Design the front cross-member of a folding-arm drone; we need 20,000 a year. Datum: midway between the two arm-fold bolts; x across, y up, z forward.

- Fold bolts: 12 mm shoulder, 80 mm long, at x = ±222, tops leaning 3 degrees inboard. Each arm root with its friction plates is 63 mm high. Each plate has a 4.1 mm peg, 22 mm ahead of the bolt.
- Arms point 30.5 degrees forward of x. The rotor lifts 500 N, 768 mm out, which is 0.46 m ahead of the beam joint. A lock on an M5 bolt at x = ±181, z = 69 draws the root back against you, about 58 mm from the fold bolt.
- Side beams: box 26 x 60 x 2 mm, x = ±188, y = 18, meeting you at z = -20 and rising aft at 20.5 degrees. Cables leave through them.
- Leg sockets underneath: four M4, 42 mm apart fore and aft and 30 mm across, about x = ±170, z = 34.
- Electronics tray: M4 at x = ±122, y = 16 and -24, z = 32.
- Arm detectors: one under each top flange, on an M3 screw from above at x = ±191, z = 13. They sense the spread arms' roots.
- Deck on top: M4 at (x, z) ±68, 8; ±68, 23; ±105, 18. Belly cover below: ±120, 18.

Outdoors, fertiliser dust.

At this volume, a part with forks, posts and beam joints in one piece has to be die-cast. I use A380, with holes drilled, reamed and tapped in one jig. Only the dowel holes are reamed later, together with the beams. A380 contains copper and corrodes in fertiliser dust, so the casting is painted.

The body is a channel open to the front, with a 4 mm web and flanges that taper from 7 mm at the web to 4.7 mm at the forks' front edge, so the die pulls straight. Its ends are the forks. The arm gives 500 x 0.768 = 384 N m. Across flange middles 72 mm apart that is 5.3 kN each, so a pad thickens each flange to 8.9 mm at the bolt: about 50 MPa of bearing.

The arm root bears on two buttresses, cored behind the face so that each is a closed box.

Two cheeks reach 53 mm into each beam, with 0.25 mm of play a side. Two 10 mm dowels, 29 mm apart, cross cheeks and beam, and carry 500 x 0.46 / 0.029 = 7.9 kN each. The cheeks are thicker above the cable window, where the die allows it.

The model, in build123d:

```python
"""Front frame. The same functions also make the drone's rear frame; all that is marked REAR is for that one."""

import functools
import math
from collections import namedtuple
from build123d import *

def sin(angle):
    return math.sin(math.radians(angle))


def cos(angle):
    return math.cos(math.radians(angle))


def tan(angle):
    return math.tan(math.radians(angle))


SIDES = (1, -1)  # left, right
DRAFT = 1.5
PITCH = {2: 0.4, 2.5: 0.45, 3: 0.5, 4: 0.7, 5: 0.8, 6: 1.0, 8: 1.25, 10: 1.5, 12: 1.0, 30: 1.5}
CLEAR = {2: 2.4, 2.5: 2.9, 3: 3.4, 4: 4.5, 5: 5.5, 6: 6.6}
End = namedtuple("End", "name way hinge tilt roll sweep reach fold")
FRONT = End("front", -1, (222, -305, 460), 8, 3, 30.5, 768, 117.5)
REAR = End("rear", 1, (230, 158, 566), 11, 8.5, 42.5, 785, 130.5)
BEAM_X, BEAM_Z, BEAM_SLOPE = 188, 538, 12.5
BEAM_W = 26
BEAM_H = 60
BEAM_WALL = 2
LEG_D = 26
LEG_TRACK, LEG_LEAN = 456, 8
HOOP = ((-346, 410), (-391, 108), (-366, 13), (-257, 13), (-150, 130), (103, 130), (221, 13), (363, 13), (376, 112), (250, 492))
FORK_GAP, FLANGE, WEB, WEB_BACK, KINK = 63, 7, 4, -20, 140
DRAFT_OUT, DRAFT_IN = 0.5, 0.8
FRAME_WEB = {FRONT: ((130, -2), (160, WEB_BACK)), REAR: ((128, 78), (150, WEB_BACK))}
BAY_R, BAY_LINING, BAY_RUN_OUT = 40, 2, 156  # rear frame only: the web turns in an arc, and the flanges are so much thicker, out to there
SOCKET_LAND = (78, 128.5)  # a land rises between these to seat the rear leg socket's plate
FLANGE_TAP, GATE_PROUD = {FRONT: 8, REAR: 10}, {FRONT: 0.2, REAR: 1.5}
FRAME_EDGE = {FRONT: ((244, WEB_BACK), (240, 38), (194, 82), (166, 82), (148, 74), (136, 30)), REAR: ((256, WEB_BACK), (252, 28), (201, 84), (198, 118.5), (126, 120), (122, 116))}
BOARD_POSTS = {FRONT: (32, ((122, 20), (-122, 20), (-122, -20), (122, -20))), REAR: (118, ((104, -17), (-104, -17), (66, 19), (-66, 19)))}
DECK_SCREWS = {FRONT: ((68, 8), (68, 23), (105, 18), (-68, 8), (-68, 23), (-105, 18)), REAR: ((64, 88), (96, 105), (-64, 88), (-96, 105))}
BELLY_SCREWS = {FRONT: ((120, 18), (-120, 18)), REAR: ((58, 98), (-58, 98))}
CHEEK_L, CHEEK_T, CHEEK_WEB, CHEEK_RIB = 53, 4.5, 7, {FRONT: 2, REAR: -3}
CHEEK_DRAFT, CHEEK_CORNER = (0.7, 1), 8  # outside and inside; the chamfer on the lower corners of the rear frame's cheeks
CHEEK_PAD = {FRONT: (6.5, 52, 0, 15.5), REAR: (7.5, 45, 1.6, 2.6)}  # above the harness: thickness, length, lower edge at the root and at the tip
HAUNCH_T, HAUNCH = 7, ((WEB_BACK + 2, 28), (CHEEK_RIB[REAR] - 1, 23), (9, 2))  # leads each rear rib into the lower flange: depth, height there
BEAM_BOLTS = {FRONT: ((13, 5), (42, 4)), REAR: ((5, 17), (38, 4))}  # from the beam's end, above its middle
CHEEK_PLAY = 0.25
DOWEL_D = 10
HARNESS_Z, HOSE_X, HOSE_HOLE = -12.5, 162, 10  # the harness below the beam's middle; the hose's hole in the rear frame
WINDOW_HALF, WINDOW_Z = (6.2, 13), {FRONT: HARNESS_Z - 2.4, REAR: HARNESS_Z + 1}  # the harness's way through a frame
DETECTOR_AT = (-18.6, 26)  # its face stands 1.2 mm from the butt of the spread arm's root
STOP_FACE, STOP_HEIGHTS, STOP_WIDTHS = (52, 63.5), (19, 35), (16.5, 25.5)  # from the fold bolt; crest and foot from the fork's middle; their widths
STOP_CORE = ((6.6, 22.7), (14.4, 22.7), (19.2, 31.2), (6.6, 31.2))  # a core behind the face makes each buttress a closed box
SOCKET_PLATE = 4.5
SOCKET_SCREWS = {FRONT: (21, 15), REAR: (26, 13)}
ROOT_BUTT = -14
FOLD_BOLT_D = 12
FOLD_BOLT_L = 80
FOLD_PAD_R = 15
FRICTION_PEG = 22
FOLD_TAKE_UP = 0.8  # the shoulder ends so far short of the washer, so that the nut sets the friction
LOCK_Y = 79
PIVOT_THROW = 1
LOCK_BOLT_AT = (0, LOCK_Y + PIVOT_THROW)
CUT, KEEP, SEED = Mode.SUBTRACT, Mode.INTERSECT, Mode.PRIVATE
UP, DOWN = (0, 0, 1), (0, 0, -1)
Bore = namedtuple("Bore", "at along d depth tap ream", defaults=(0, False))
Gate = namedtuple("Gate", "plane width depth")  # x of its plane points out of the piece


def level(z):
    return Plane.XY.offset(z)


def mirrored(half):
    """A whole outline from its left half."""
    return [*half, *((-x, y) for x, y in reversed(half) if x)]


def polar(r, angle):
    return r * cos(angle), r * sin(angle)


def corners(x, y):
    return [(x, y), (-x, y), (-x, -y), (x, -y)]


def outline(points, plane=Plane.XY, r=0, inset=0):
    if sum(a[0] * b[1] - a[1] * b[0] for a, b in zip(points, [*points[1:], points[0]])) < 0:
        points = points[::-1]
    with BuildSketch(plane) as sketch:
        Polygon(*points, align=None)
        if inset:
            offset(amount=-inset, kind=Kind.INTERSECTION)
        if r:
            fillet(sketch.vertices(), r - inset)
    return sketch.sketch


def oblong(x0, x1, y0, y1, plane=Plane.XY, r=0):
    return outline([(x0, y0), (x1, y0), (x1, y1), (x0, y1)], plane, r)


def turned(profile, mode=Mode.ADD, on=Plane.XY):
    """Revolves (radius, height) points about the plane's normal."""
    return revolve(outline(profile, Plane(on.origin, on.x_dir, -on.y_dir)), Axis(on.origin, on.z_dir), mode=mode)


def post(at, d, z0, z1, draft=0, mode=Mode.ADD, on=Plane.XY):
    """A round boss or hole of diameter d at z0, which narrows toward z1 by its draft."""
    r1 = d / 2 - abs(z1 - z0) * tan(draft)
    turned([(0, z0), (d / 2, z0), (r1, z1), (0, z1)], mode, Plane(on.from_local_coords((*at, 0)), on.x_dir, on.z_dir))


def pad(points, z0, z1, draft=0, r=0, mode=Mode.ADD, on=Plane.XY, inset=0):
    """A pad or pocket with that outline at z0, which narrows toward z1 by its draft."""
    base = outline(points, on.offset(z0), r, inset)
    if draft:
        return loft([base, outline(points, on.offset(z1), r, inset + abs(z1 - z0) * tan(draft))], ruled=True, mode=mode)
    return extrude(base, z1 - z0, dir=on.z_dir, mode=mode)


def block(x0, x1, y0, y1, z0, z1, draft=0, r=0, mode=Mode.ADD, on=Plane.XY):
    return pad([(x0, y0), (x1, y0), (x1, y1), (x0, y1)], z0, z1, draft, r, mode, on)


def drill(holes):
    cutters = []
    for hole in holes:
        r = (hole.d - PITCH[hole.d]) / 2 if hole.tap else hole.d / 2
        thread = [(hole.d / 2, 0), (hole.d / 2, hole.tap), (r, hole.tap)] if hole.tap else [(r, 0)]
        cutters.append(turned([(0, 0), *thread, (r, hole.depth), (0, hole.depth + r / tan(59))], SEED, Plane(hole.at, z_dir=hole.along)))
    add(cutters, mode=CUT)


def gate_pad(gate, long=2):
    """The flat pad that a gate is trimmed flush with"""
    block(-long, 0, -gate.width / 2, gate.width / 2, 0, gate.depth, on=gate.plane)


def spot(place, x=0, y=0, z=0):
    return (place * Pos(x, y, z)).position


def way(place, x=0, y=0, z=0):
    return spot(place, x, y, z) - place.position


def end_place(end):
    """An end frame's place in the drone: z points forward on the front frame and aft on the rear one, y upward, and the fold bolts lie on x."""
    return Location(Plane((0, *end.hinge[1:]), (-end.way, 0, 0), (0, end.way * cos(end.tilt), -end.way * sin(end.tilt))))


def fork_plane(end, side):
    """A fork within its end frame: x along the arm, y toward the lock, z along the fold bolt."""
    out = Vector(side * cos(end.roll), sin(end.roll), 0)
    return Plane((side * end.hinge[0], 0, 0), out * cos(end.sweep) + Vector(UP) * sin(end.sweep), out.cross(Vector(UP)))


def hoop_plane(side):
    """The plane of a landing hoop: x aft, y up its legs."""
    return Plane((side * LEG_TRACK / 2, 0, LEG_D / 2), (0, 1, 0), (cos(LEG_LEAN), 0, side * sin(LEG_LEAN)))


def facing(at, outward):
    return Location(Plane(at, z_dir=outward))


def pierce(plane, origin, along):
    """Where a line meets a plane."""
    return origin + along * ((plane.origin - origin).dot(plane.z_dir) / along.dot(plane.z_dir))


def hole_at(place, d, depth, tap=0, below=0, ream=False):
    """The hole for a screw or pin at that place, starting so far below its head."""
    return Bore(spot(place, z=-below), way(place, z=-1), d, depth, tap, ream)


def frame_middle(end, x=0):
    return -(end.hinge[0] - max(abs(x), KINK)) * tan(end.roll)


def fork_inside(z):
    return FORK_GAP / 2 + z * tan(DRAFT_IN)


def fork_outside(z):
    return fork_inside(WEB_BACK) + FLANGE - (z - WEB_BACK) * tan(DRAFT_OUT)


def flange(end, up, x, z):
    """A place on the outside of an end frame's upper (1) or lower (-1) flange."""
    roll = math.copysign(end.roll, x) * (abs(x) > KINK)
    normal = Vector(-sin(roll), cos(roll), 0) * up * cos(DRAFT_OUT) + Vector(UP) * sin(DRAFT_OUT)
    return Location(Plane((x, frame_middle(end, x) + up * fork_outside(z) / cos(roll), z), (cos(roll), sin(roll), 0), normal))


def on_fork(end, side, at, up, seat=0):
    """A place on the outside of a fork, square to the fold bolt; seat: radius of the head or nut that bears there."""
    fork = fork_plane(end, side)
    centre, outward = fork.from_local_coords((*at, 0)), fork.z_dir * -side * up
    return Location(Plane(centre + outward * fork_outside(centre.Z - seat), fork.x_dir, outward))


def fold_pad_height():
    return (FOLD_BOLT_L + FOLD_TAKE_UP) / 2 - fork_outside(0)


def on_fold_pad(end, side, up, seat=0):
    return on_fork(end, side, (0, 0), up, seat) * Pos(0, 0, fold_pad_height())


def under_fork(end, side, at, seat=7):
    """A place on the inside of a fork's upper flange, z into the flange."""
    fork = fork_plane(end, side)
    centre, upward = fork.from_local_coords((*at, 0)), fork.z_dir * -side
    return Location(Plane(centre + upward * fork_inside(centre.Z - seat), fork.x_dir, upward))


def web_plane(end):
    """The face of an end frame that the beams butt on, as the beams see it."""
    return Plane(BEAMS.inverse() * end_place(end) * Pos(0, 0, WEB_BACK))


def beam_end(end):
    return pierce(web_plane(end), Vector(), Vector(0, 1, 0)).Y


def beam_height(end):
    """Of a beam's middle, where it meets that frame."""
    return spot(end_place(end).inverse() * BEAMS, y=beam_end(end)).Y


def harness_window(end, side):
    return Pos(side * BEAM_X, beam_height(end) + WINDOW_Z[end], WEB_BACK)


def on_beam(side, y, z, out=0):
    """A place on a beam's outer face."""
    return BEAMS * facing((side * (BEAM_X + BEAM_W / 2 + out), y, z), (side, 0, 0))


def beam_bolts(end, side):
    return [on_beam(side, beam_end(end) - end.way * along, z) for along, z in BEAM_BOLTS[end]]


def leg(end, side):
    """A point on a leg's axis and the way down it."""
    top, knee = (hoop_plane(side).from_local_coords((*p, 0)) for p in (HOOP_FLAT[:2] if end is FRONT else HOOP_FLAT[:-3:-1]))
    return top, (knee - top).normalized()


def socket_places(end, side):
    """A leg socket (z down the leg), and its plate on the lower flange."""
    face = Plane(end_place(end) * flange(end, -1, -end.way * side * BEAM_X, 0))
    top, down = leg(end, side)
    centre = pierce(face, top, down)
    long = face.y_dir if end is FRONT else face.x_dir * side
    return Location(Plane(centre, long - down * long.dot(down), down)), Location(Plane(centre, long, face.z_dir))


def socket_screws(end, side):
    return [socket_places(end, side)[1] * Pos(x, y, SOCKET_PLATE) for x, y in corners(*SOCKET_SCREWS[end])]


ENDS = (FRONT, REAR)
BEAMS = Pos(0, 0, BEAM_Z) * Rot(BEAM_SLOPE, 0, 0)
HOOP_FLAT = [(y, (z - LEG_D / 2) / cos(LEG_LEAN)) for y, z in HOOP]
FRAME_GATES = {end: Gate(Plane((0, frame_middle(end) - fork_outside(WEB_BACK) - GATE_PROUD[end], FRAME_WEB[end][0][1]), (0, -1, 0), UP), 70, 3) for end in ENDS}


def flange_face(end, up, h):
    """The corners of a flange's face, h above (1) or below (-1) the middle of an end frame, from its kink outward."""
    far = end.hinge[0] + 40
    return [(KINK - up * h * tan(end.roll / 2), frame_middle(end) + up * h), fork_face(end, up, h, far)]


def fork_face(end, up, h, x):
    return x, (x - end.hinge[0]) * tan(end.roll) + up * h / cos(end.roll)


def outer_face(end, up, z):
    h = fork_outside(z)
    kink, far = flange_face(end, up, h)
    return [(SOCKET_LAND[0], kink[1]), fork_face(end, up, h, SOCKET_LAND[1]), far] if end is REAR and up < 0 else [kink, far]


def inner_face(end, up, z):
    h = fork_inside(z)
    kink, far = flange_face(end, up, h)
    return [(KINK, kink[1] - up * BAY_LINING), fork_face(end, up, h, BAY_RUN_OUT), far] if end is REAR else [kink, far]


def channel(end, face):
    """What lies between an end frame's two outer, or two inner, flange faces."""
    with BuildPart() as body:
        loft([outline(mirrored([*face(end, -1, z), *face(end, 1, z)[::-1]]), level(z)) for z in (WEB_BACK - 5, 130)], ruled=True)
    return body.part


def frame_plan(end, beyond, inset=0):
    """What lies between an end frame's web and the corners beyond it."""
    x, z = FRAME_WEB[end][0]
    with BuildPart() as plan:
        pad(mirrored([*FRAME_WEB[end], *beyond]), -200, 200, on=Plane.XZ, inset=inset)
        if end is REAR:
            fillet([plan.edges().filter_by(Axis.Y).sort_by_distance((side * x, 0, z))[0] for side in SIDES], BAY_R + inset)
    return plan.part


def rib_haunch(x, y):
    leans = [(z - WEB_BACK) * tan(1) for z, _ in HAUNCH]
    loft([oblong(x - HAUNCH_T / 2 + lean, x + HAUNCH_T / 2 - lean, y + lean, y + high, level(z)) for (z, high), lean in zip(HAUNCH, leans)], ruled=True)


def stop_rib(end, side, up):
    """The buttress on a flange that the arm root's butt is drawn against."""
    fork = fork_plane(end, side)
    across = Plane(fork.origin, (side * cos(end.roll), sin(end.roll), 0), UP)
    near, far = (across.to_local_coords(fork.from_local_coords((ROOT_BUTT, y, 0))) for y in STOP_FACE)
    flank = [(near.X - width, up * height) for width, height in zip(STOP_WIDTHS, STOP_HEIGHTS)]
    with BuildPart() as rib:
        pad([*flank, *((near.X, up * height) for height in STOP_HEIGHTS[::-1])], WEB_BACK + 1, far.Z, 0.8, on=across)
        pad([(near.X - back, up * height) for back, height in STOP_CORE], far.Z, WEB_BACK + 6, 0.6, 1.6, CUT, across)
        split(bisect_by=Plane(Location(fork) * facing((ROOT_BUTT, 0, 0), (cos(DRAFT), 0, up * sin(DRAFT)))), keep=Keep.BOTTOM)
    return rib.part


def fold_pad(end, side, up):
    """Thickens a flange round the fold bolt, and runs back to the die's parting."""
    outward = way(flange(end, up, side * end.hinge[0], 0), z=1)
    face = Plane(on_fork(end, side, (0, 0), up).position, Vector(UP).cross(outward), outward)
    with BuildPart() as boss:
        pad(mirrored([(FOLD_PAD_R + 2, 2 * WEB_BACK), (FOLD_PAD_R, FOLD_PAD_R)]), -0.5, fold_pad_height(), 45, FOLD_PAD_R - 2, on=face)
        split(bisect_by=level(WEB_BACK), keep=Keep.TOP)
    return boss.part


def end_frame_holes(end):
    here, holes = end_place(end).inverse(), []
    (top, posts), tap = BOARD_POSTS[end], FLANGE_TAP[end]
    for side in SIDES:
        holes += [hole_at(on_fold_pad(end, side, 1, 9), FOLD_BOLT_D, FOLD_BOLT_L + 3, ream=True), hole_at(under_fork(end, side, DETECTOR_AT), CLEAR[3], 8, below=-7)]
        holes += [hole_at(on_fork(end, side, at, up, 9), d, 8) for up in SIDES for at, d in ((LOCK_BOLT_AT, 5.2), (polar(FRICTION_PEG, 90 - end.sweep), 4.2))]
        holes += [hole_at(here * at, DOWEL_D, BEAM_W - 2, below=2, ream=True) for at in beam_bolts(end, side)]
        holes += [hole_at(here * at, 4, tap + 1.5, tap, SOCKET_PLATE) for at in socket_screws(end, side)]
    holes += [hole_at(flange(end, up, *at), 4, tap + 1.5, tap) for up, screws in ((1, DECK_SCREWS), (-1, BELLY_SCREWS)) for at in screws[end]]
    return holes + [Bore((x, y + frame_middle(end), top), DOWN, 4, 13, 10) for x, y in posts]


def cheek(end, face, s):
    """One of the two that carry the dowels inside a beam: one edge follows the beam, the other the die's pull."""
    skew, (outside, inside), (thick, length, root, tip) = BEAM_SLOPE + end.tilt, CHEEK_DRAFT, CHEEK_PAD[end]
    y, half, rise = beam_height(end), (BEAM_H / 2 - BEAM_WALL - 1.5) / cos(skew), -end.way * tan(skew)
    with BuildPart() as part:
        loft([oblong(face, face - s * CHEEK_T, y - half, y + half, level(WEB_BACK)),
              oblong(face - s * CHEEK_L * tan(outside), face - s * (CHEEK_T - CHEEK_L * tan(inside)),
                     y - half + CHEEK_L * max(rise, 0) + 1.5, y + half + CHEEK_L * min(rise, 0) - 1.5, level(WEB_BACK - CHEEK_L))])
        if end is REAR:
            chamfer(part.edges().group_by(Axis.Z)[0].sort_by(Axis.Y)[0], CHEEK_CORNER)
        loft([oblong(face - s * 2, face - s * thick, y + root, y + half - 1, level(WEB_BACK)),
              oblong(face - s * 2, face - s * (thick - length * tan(inside)), y + tip, y + half + length * min(rise, 0) - 2.5, level(WEB_BACK - length))])
    return part.part


@functools.cache
def end_frame(end, drilled=True):
    web, (top, posts), middle = FRAME_WEB[end], BOARD_POSTS[end], frame_middle(end)
    y, tip = beam_height(end), end.hinge[0] - 2
    with BuildPart() as room:
        add(channel(end, inner_face))
        add(frame_plan(end, [(tip - WEB, WEB_BACK), (tip - WEB + 1, -40), (300, -40), (300, 150)], WEB), mode=KEEP)
    with BuildPart() as piece:
        add(channel(end, outer_face))
        add(frame_plan(end, FRAME_EDGE[end]), mode=KEEP)
        add(room.part, mode=CUT)
        for side in SIDES:
            x = side * BEAM_X
            block(x - BEAM_W / 2 - 1, x + BEAM_W / 2 + 1, frame_middle(end, x) + 35, y + 34, WEB_BACK, WEB_BACK + WEB, 3)
            for s in SIDES:
                face = x + s * (BEAM_W / 2 - BEAM_WALL - CHEEK_PLAY)
                add(cheek(end, face, s))
                reach = 34 if s == side else 22  # a rib behind each, out to the flanges or to the stop ribs
                block(face, face - s * CHEEK_T, frame_middle(end, face) - reach, frame_middle(end, face) + reach, WEB_BACK + 1, CHEEK_RIB[end], 1)
                if end is REAR:
                    rib_haunch(face + s * (HAUNCH_T / 2 - CHEEK_T), frame_middle(end, face) - reach)
                add(stop_rib(end, side, s))
                add(fold_pad(end, side, s))
            block(x - 9, x + 9, frame_middle(end, x) - 18, frame_middle(end, x) + 18, WEB_BACK + 1, WEB_BACK + CHEEK_WEB, 5)
            pad(corners(*WINDOW_HALF), 0, CHEEK_WEB, -1, 4, CUT, Plane(harness_window(end, side)))
            if end is REAR:
                post((side * HOSE_X, 0), HOSE_HOLE, WEB_BACK, WEB_BACK + WEB, -3, CUT)
        gate_pad(FRAME_GATES[end], WEB)
        for x, z in posts:
            post((x, z + middle), 8, top, web[0][1] + 1, -1)
        if drilled:
            drill(end_frame_holes(end))
    return piece.part


result = end_frame(FRONT)
```
